A stabilised camera ball hangs under an aircraft between two upright arms, and this part joins the arms' tops to the pan motor above. From the pan axis, the arms' inner faces stand 76 mm to each side; the arms are 12 mm thick and 90 mm wide, and each has three M5 threads in its top edge, at 0 and ±32 mm. The motor's flange, 72 mm across, has four M5 threads on a 44 mm circle and a 26 mm bore for cables. About 12 kg hangs with its centre 208 mm below; launch throws it aft at 12 g and touchdown loads it at 8 g. Everything turns inside a 320 mm hole in the deck. Six are needed a year.

Launch is the hard case: 12 kg × 12 × 9.81 × 0.208 m = 294 N m, which twists the bridge between the motor's flange and each arm. Each side takes 147 N m. In a plate 90 × 12 mm, 147,000 / (0.305 × 90 × 12²) = 37 MPa of shear, low for 6061-T6. The thickness therefore serves stiffness, which the pictures need. Touchdown adds only about 10 MPa of bending.

The plate is 176 × 90 mm, flush with the arms' outer faces and edges. Its corners sweep a circle of under 200 mm, well inside the deck's hole.

All joints are M5 through 5.5 mm holes: four into the motor and three into each arm. The 26 mm centre hole continues the motor's bore, so the cables drop straight through.

Everything lies in one plane, so the laser cuts the outline from plate and the small holes are drilled.

CAD program (OpenSCAD, mm):

```openscad
// Yoke bridge.

$fn = 96;

eps = 0.01;

SIDES = [1, -1];  // port, starboard
CLEAR_5 = 5.5;
YOKE_X = 76;
YOKE_T = 12;
YOKE_W = 90;
BRIDGE_T = 12;
OUTPUT_SCREW_R = 22;

function way(degrees) = [cos(degrees), sin(degrees)];

function circle_of(radius, count, first = 0) =
    [for (k = [0 : count - 1]) radius * way(first + 360 * k / count)];

module window(x0, x1, y0, y1, radius) {
    translate([(x0 + x1) / 2, (y0 + y1) / 2])
        offset(r = radius)
            square([x1 - x0 - 2 * radius, y1 - y0 - 2 * radius], center = true);
}

module drill(points, diameter, depth) {
    for (p = points)
        translate([p[0], p[1], -eps])
            cylinder(d = diameter, h = depth + 2 * eps);
}

OUTPUT_SCREWS = circle_of(OUTPUT_SCREW_R, 4, 45);
BRIDGE_SCREWS = [for (s = SIDES, y = [-32, 0, 32]) [s * (YOKE_X + YOKE_T / 2), y]];

half = YOKE_X + YOKE_T;

difference() {
    linear_extrude(height = BRIDGE_T)
        window(-half, half, -YOKE_W / 2, YOKE_W / 2, 4);
    drill([[0, 0]], 26, BRIDGE_T);
    drill(concat(OUTPUT_SCREWS, BRIDGE_SCREWS), CLEAR_5, BRIDGE_T);
}
```
